On two small shafts in a robot's wrist, the hub at the shaft's end must be clamped against a ball bearing that sits further in. This part fills the gap between them.

- Shaft: 15.01 mm diameter under this part.
- Bearing 6902: the face of its inner ring is 19.2 mm across. Its seal and outer ring stand still and must not be touched.
- Hub: a flat steel face, 8 mm from the ring, with an 11 mm bore.
- An M4 screw in the shaft's end clamps hub, this part and ring together with about 3 kN. Keys carry the torque.
- Up to 6,000 rpm, in grease.
- 800 a year, two per robot.

The clamping force must reach the inner ring and nothing else. So the outside is 18 mm, which keeps the sleeve within the ring's 19.2 mm face and off the seal.

The bore is 15.1 mm. It slides over the shaft by hand, yet is close enough to stay central at 6,000 rpm. The length is 8 mm, and both ends are faced parallel, because a skewed face would bend the shaft when the screw is tightened.

Edges are broken by 0.3 mm, to leave no burr. Between the chamfers 44 mm² of end face remain, so 3 kN presses with 68 MPa. C45 bears that easily as delivered, without hardening. It is turned and parted off from bar, and the grease keeps it from rusting, so it stays bare.

CAD program (CadQuery, mm):

```python
"""Shaft sleeve."""

import cadquery as cq

GAP = 0.1
SHAFT_BEARING = (15, 28, 7)
COLLAR_D = 18
SLEEVE_LONG = 8

result = (
    cq.Workplane("XY")
    .circle(COLLAR_D / 2)
    .circle((SHAFT_BEARING[0] + GAP) / 2)
    .extrude(SLEEVE_LONG)
    .faces("<Z or >Z")
    .edges()
    .chamfer(0.3)
)
```
